The first segment of a prosthetic finger is a bare metal channel on its palm side. It needs a soft surface there, so that handles and bags don't slip.

Datum: the knuckle axis; x runs along the finger to the middle joint at 31 mm, y toward the palm.

1. The channel's two edges lie at y = 4.3 mm; between them it is at least 9.4 mm wide.
2. The edges are free from x = 9.8 to 24.6 mm. Beyond that, the joints move.
3. A rod swings inside the channel and reaches y = 3.1 mm at x = 13 mm. It stands higher nearer the knuckle and lower beyond.
4. The segment is 13.8 mm wide at its joints and narrows to 12 mm across the channel's edges at x = 20 mm, and the surface shouldn't overhang it.
5. A bag handle may press with 59 N.
6. Skin grease, sweat and household cleaners.
7. 600 a year.

Grip and grease resistance point to NBR. The pad is pressed in a mould that parts at the face on the link, so no flash shows on the gripping side.

It runs from x = 12 to 24 mm, clear of both joints, and stands 3.2 mm over the channel's edges. Both ends slope, so a handle slides over them and doesn't peel them up. The sides follow the finger's rounded skin and stay within its width.

A plug 8.8 mm wide and 0.7 mm deep drops between the edges and centres the pad while its adhesive sets. Its underside is at y = 3.6 mm, 0.5 mm above the rod's highest place under it. The pad bridges an open channel, and rubber alone is too soft for that: even in NBR of 70 Shore A (shear modulus 1.7 MPa), with a section of 38 mm² and a span of 9.4 mm, shear alone makes it sag by 59 × 9.4 / (8 × 1.7 × 38) = 1.1 mm, so it presses on the rod. A strip of hard-rolled stainless steel, 8 mm long, 10.8 mm wide and 0.5 mm thick, is therefore moulded in above the plug, flush with the face on the link, so that it rests on both edges. It lies under the whole top of the pad, and at least 0.3 mm of rubber covers its long sides. It is 2 mm shorter than the plug, so the rubber runs round its ends and joins the plug to the rest of the pad. Both its faces are coated with a rubber-to-metal bonding agent for NBR; otherwise the plug can sag toward the rod and the pad can peel off the strip. The margins that rest on the edges are sanded to bare steel before the pad is glued on. The model below is the rubber alone, with the slot that the strip fills.

The channel is up to 10 mm wide under the strip. With a modulus of 190,000 MPa and a second moment of area of 0.083 mm⁴, the strip bends by 59 × 10³ / (48 × 190,000 × 0.083) = 0.08 mm. The pad's sag under 59 N still has to be tested against the 0.5 mm gap, above all at the plug's end toward the knuckle, where the last 1 mm has no steel over it.

CAD program (CadQuery, mm):

```python
"""Short link pad."""

import math
import cadquery as cq

LINK_WIDTH = 13.8
SHORT_LINK = 31
CHEEK_R = 4.3
LINK_PAD_Y = 7.5


def polar(radius, angle):
    return radius * math.cos(math.radians(angle)), radius * math.sin(math.radians(angle))


def outline(y0, y1, z0, z1, back, palm, mid, count):
    """Evenly spaced points (y, z) round a superellipse, from the middle of its palm side."""
    fine = []
    for k in range(721):
        c, s = polar(1, k / 2)
        power, high = (2 / palm, y1 - mid) if c > 0 else (2 / back, y0 - mid)
        fine.append((mid + high * abs(c) ** power, (z0 + z1) / 2 + (z1 - z0) / 2 * math.copysign(abs(s) ** power, s)))
    run = [0]
    for a, b in zip(fine, fine[1:]):
        run.append(run[-1] + math.dist(a, b))
    points, i = [], 0
    for k in range(count):
        s = run[-1] * k / count
        while run[i + 1] <= s:
            i += 1
        t = (s - run[i]) / (run[i + 1] - run[i])
        points.append(tuple(a + (b - a) * t for a, b in zip(fine[i], fine[i + 1])))
    return points


def hoop(points):
    """A closed spline through the points, in two halves."""
    p, half = [cq.Vector(*q) for q in points] * 2, len(points) // 2
    way = lambda k: ((p[k + 1] - p[k - 1]) * 8 - (p[k + 2] - p[k - 2])) * (1 / 12)
    return cq.Wire.assembleEdges([
        cq.Edge.makeSpline(p[k:k + half + 1], tangents=[way(k), way(k + half)], parameters=list(range(half + 1)), scale=False)
        for k in (0, half)
    ])


def row_at(rows, x):
    """The row at x, on curves that pass through the given rows and never overshoot them."""
    flat = [(*r[:5], *r[5], r[6]) for r in rows]
    rates = [[(v - u) / (b[0] - a[0]) for u, v in zip(a, b)] for a, b in zip(flat, flat[1:])]
    slopes = [rates[0], *([2 * p * q / (p + q) if p * q > 0 else 0 for p, q in zip(a, b)] for a, b in zip(rates, rates[1:])), rates[-1]]
    k = min(max(sum(r[0] <= x for r in flat) - 1, 0), len(flat) - 2)
    h = flat[k + 1][0] - flat[k][0]
    t = (x - flat[k][0]) / h
    return [(1 + 2 * t) * (1 - t) ** 2 * a + t * (1 - t) ** 2 * h * p + t * t * (3 - 2 * t) * b + t * t * (t - 1) * h * q
            for a, b, p, q in zip(flat[k], flat[k + 1], slopes[k], slopes[k + 1])]


def body(rows, step=4, count=24):
    """A smooth solid along X through the rows."""
    steps = round((rows[-1][0] - rows[0][0]) / step)
    cuts = [row_at(rows, rows[0][0] + (rows[-1][0] - rows[0][0]) * k / steps) for k in range(steps + 1)]
    return cq.Solid.makeLoft([hoop([(x, y, z) for y, z in outline(*sizes, count)]) for x, *sizes in cuts])


def link_rows(length):
    """A first link from the knuckle axis: x, y of its back, half width outside."""
    return [(-6, -13.5, 7.1), (9, -13.5, 7.2), (14, -11.8, 6.8), (length - 11, -9.4, 6.4), (length - 2, -8, 7.1), (length + 6, -8, 7.1)]


def link_body(length):
    return body([(x, y, LINK_PAD_Y, -w, w, (2.6, 3), 0) for x, y, w in link_rows(length)], step=3)


def oblong(u0, u1, v0, v1, radius, y0, y1):
    """A plate from y0 to y1 with rounded corners, its outline in (x, z)."""
    return (
        cq.Workplane("XZ", origin=((u0 + u1) / 2, y0, (v0 + v1) / 2))
        .rect(u1 - u0, v1 - v0)
        .extrude(y0 - y1)
        .edges("|Y")
        .fillet(radius)
    )


length = SHORT_LINK
strip = oblong(14, length - 9, -5.4, 5.4, 0.5, CHEEK_R, CHEEK_R + 0.5)  # stainless steel, coated to bond to the rubber; it rests on the channel's edges
plug = oblong(13, length - 8, -4.4, 4.4, 1, CHEEK_R - 0.7, CHEEK_R)  # sits in the link's channel

side = (
    cq.Workplane("XY")
    .polyline([(12, CHEEK_R), (length - 7, CHEEK_R), (length - 10, 9), (16, 9)])
    .close()
    .extrude(LINK_WIDTH, both=True)
)

pad = (
    cq.Workplane(obj=link_body(length))
    .intersect(side)
    .union(plug)
    .cut(strip)  # the rubber runs round the strip's ends into the plug
)

result = pad  # the rubber; the strip fills its slot
```
